Mud packs into the open face of our track drive wheel, and the cover you design keeps it out. Distances are in mm from the track's middle plane, outward, on the wheel's axis.

The wheel's rim ends at +33. It has a seat for you, Ø368.1, from +22.5 to +33, and next to it the track runs on Ø370, which you must not exceed. In the centre the head of the wheel's M10 end screw reaches +42.4. The track's outer edge is at +80; stay well inside it, so that kerbs meet rubber first.

The wheel turns at up to 150 rpm. The track's outer row of teeth runs over your rim and presses on it; otherwise the cover carries no load except knocks and water. A mechanic must be able to take it off to reach the end screw. We need 40 a year.

A flat disc just outside the rim would strike the end screw, which stands 9.4 mm proud of it. So the cover has a raised middle, Ø328 mm, whose face lies at +62. That clears the screw's head by almost 19 mm and stays 18 mm inside the track's edge.

The part is round, thin and needed 40 times a year, which suits spinning over a stepped mandrel. I take 0.8 mm 5052-H32. The corners are rounded by 4 to 11 mm on the outside, so that the sheet flows round them, and the step stiffens the face.

The rim is Ø370 mm outside, flush with the track's running face, and laps the wheel's seat by 10 mm. Between them is 0.15 mm for a film of silicone. It seals, needs no screws in a thin rim, and parts with a blade when the end screw has to be reached. The track lies over this joint, so it has to come off the wheel before the cover does. In use it presses on the rim only up to +33, where the seat backs the sheet; from there the corner curves away from it.

The model, in build123d:

```python
"""Drive wheel cover. Bonded on the rim's step with silicone, which a blade parts.

z = 0 is the cover's outer face, at +62 from the track's middle plane, and z points inward to the wheel.
CAP_Y, BAND_Y and SPROCKET_END_Y count from the robot's middle, where the track's middle plane is at 440.
"""

import math
from build123d import *

TRACK_TOOTH = 7
SPROCKET_MODULE = 4
SPROCKET_TEETH = 94
SPROCKET_END_Y = 473
SPROCKET_TIP = SPROCKET_MODULE * (SPROCKET_TEETH + 2) / 2
SPROCKET_R = SPROCKET_TIP - TRACK_TOOTH  # where the track's teeth end
COVER_T, COVER_LAP, COVER_GAP = 0.8, 10.5, 0.5
CAP_R, CAP_Y, CAP_T, BAND_Y = 164, 502, COVER_T, 478  # the drive wheel's stepped cover
UP = Vector(0, 0, 1)


def outline(*corners):
    """A face through corners (x, y, edge): a positive edge is a radius, a negative one a chamfer."""
    points, pieces = [Vector(c[0], c[1]) for c in corners], []
    for i, (p, corner) in enumerate(zip(points, corners)):
        edge = corner[2] if len(corner) > 2 else 0
        back, on = (points[i - 1] - p).normalized(), (points[(i + 1) % len(points)] - p).normalized()
        half = math.radians(back.get_angle(on)) / 2
        run = edge / math.tan(half) if edge > 0 else -edge
        crown = p + (back + on).normalized() * (edge / math.sin(half) - edge) if edge > 0 else None
        pieces.append((p + back * run, crown, p + on * run))
    edges = []
    for (a, crown, b), (following, _, _) in zip(pieces, pieces[1:] + pieces[:1]):
        if a != b:
            edges.append(Edge.make_line(a, b) if crown is None else Edge.make_three_point_arc(a, crown, b))
        if b != following:
            edges.append(Edge.make_line(b, following))
    return Face(Wire(edges))


def section(*corners):
    """Half the section of a round piece, (radius, z, edge), ready to revolve about Z."""
    return Plane.XZ * outline(*corners)


def inset(corners, by):
    """An open chain of corners moved to its left, with the radii that keep it parallel."""
    points = [Vector(c[0], c[1]) for c in corners]
    ways = [(b - a).normalized() for a, b in zip(points, points[1:])]
    moved = []
    for p, corner, a, b in zip(points, corners, ways[:1] + ways, ways + ways[-1:]):
        q = p + UP.cross(a + b) * (by / (1 + a.dot(b)))
        moved.append((q.X, q.Y, corner[2] - (by if a.cross(b).Z > 0 else -by) if len(corner) > 2 else 0))
    return moved


def make_spun(outside, t):
    """A spun cup, from its outside: the closed face lies on z = 0 and the rim above it."""
    with BuildPart() as cup:
        revolve(section(*outside, *inset(outside, t)[::-1]))
    return cup.part


step, rim = CAP_Y - BAND_Y, CAP_Y - SPROCKET_END_Y + COVER_LAP - COVER_GAP

result = make_spun([(0, 0), (CAP_R, 0, 11), (CAP_R, step, 4), (SPROCKET_R, step, 5), (SPROCKET_R, rim)], CAP_T)
```
